The outer cheek of a small peristaltic pump has no support of its own, so a part is needed that holds it parallel to the inner cheek, with 86 mm between their faces. Measured from the rotor's axis, with y the way the tube cassette is pushed in and z up, both cheeks have countersunk M4 holes at (-33.5, -3) and (-21, -3) mm; the rotor turns within a 14 mm radius, and the cassette's two housings slide past below z = -7.6 and above z = 7.6. A user who fits the cassette askew may put the full 30 N on the outer cheek, toward +y at z = 13, in a laboratory at 10 to 40 °C; 1,000 pumps are built a year.

The outer cheek hangs on this part like a load on a cantilever, so stiffness and square ends decide its shape. It is a plain bar of 6061 aluminium, milled to 86 x 22.5 x 9 mm and anodised; its end faces set the distance between the cheeks and keep them parallel.

The 22.5 mm width lies along the push. With 30 N at the far end the bar bends by 30 x 86³ / (3 x 69,000 x 8,540) = 0.01 mm. It ends 2 mm short of the rotor's discs. The 9 mm height is centred on the screws and leaves 2.5 mm of metal above and below an M4 thread; the underside just clears the lower housing.

Each end has two M4 threads, 12 mm deep. Two screws 12.5 mm apart also keep a cheek from turning. The push tries to open the inner joint with 30 x 86 = 2,580 N mm, and the screw farther from the tipping edge, at 17.5 mm, takes less than 2,580 / 17.5 = 150 N.

The model, in FreeCAD:

```python
"""Bridge."""

import FreeCAD as App
import Part
from FreeCAD import Vector

SPAN = 86
BRIDGE_Y, BRIDGE_Z, BRIDGE_SCREWS = (-38.5, -16), (-7.5, 1.5), [(-33.5, -3), (-21, -3)]
PITCH = {3: 0.5, 4: 0.7}
X = Vector(1, 0, 0)


def block(xs, ys, zs):
    size = [abs(b - a) for a, b in (xs, ys, zs)]
    return Part.makeBox(*size, Vector(min(xs), min(ys), min(zs)))


def bore(shape, mouths, way, d, depth):
    return shape.cut([Part.makeCylinder(d / 2, depth, p, way) for p in mouths])


def tapped(shape, mouths, way, m, depth):
    """Blind threads, drilled three pitches deeper."""
    shape = bore(shape, mouths, way, m, depth)
    return bore(shape, mouths, way, m - PITCH[m], depth + 3 * PITCH[m])


BRIDGE_THREADS = [([Vector(s * SPAN / 2, *p) for p in BRIDGE_SCREWS], X * -s, 4, 12) for s in (-1, 1)]

bridge = block((-SPAN / 2, SPAN / 2), BRIDGE_Y, BRIDGE_Z)
for threads in BRIDGE_THREADS:
    bridge = tapped(bridge, *threads)

result = bridge
Part.show(result)
```
